- A tray hangs by its side lips on a pair of these and slides along them, inside a steam chamber.
- Datum: centre of the front hoop. The rear hoop is 337.5 mm behind it. Both hoops are 8 mm wide, and the rail is welded to their inner faces.
- The hoop's face and the tray's wall are 6 mm apart. The rail runs in that gap, under the lip.
- The tray's lip reaches from 17 mm in front of the datum to 340 mm behind it.
- The shut door comes to 25 mm in front of the datum.
- On the lowest pair, the chamber's end wall is 387 mm behind the datum and serves as the rack's stop.
- Load: 12.5 N on each rail, half of the 20 N in a tray and of the tray's own 5 N, at worst all at mid span.
- Steam at 138 °C; washed often.
- Yearly number: 9,000.

At 9,000 a year the rail should be the plainest piece possible: a straight length of stainless 304 wire, cut square, with no bends or holes.

- Diameter 5 mm leaves 1 mm beside the tray's wall.
- With 12.5 N at mid span the moment is 12.5 × 337.5 / 4 = 1,055 N·mm, which gives 86 MPa and a sag of 1.7 mm. A 3 mm wire would sag about 13 mm.
- Length 410 mm. The lowest pair touches the end wall 387 mm behind the datum, and the front then ends 23 mm before it. That supports the whole lip and stays 1.8 mm clear of the door's limit.
- The upper rails could be a little longer, but one length for all six saves sorting at the welding jig.
- A round wire gives the lip a narrow line to slide on and holds little water.

The part in FreeCAD (millimetres):

```python
"""Rack rail. It lies along z, from its rear end at z = 0 toward the door; the front hoop's centre is at z = 387."""

import FreeCAD as App
import Part
from FreeCAD import Vector

WIRE = 5
RAIL_L = 410

length = RAIL_L

result = Part.makeCylinder(WIRE / 2, length, Vector(0, 0, 0), Vector(0, 0, 1))
Part.show(result)
```
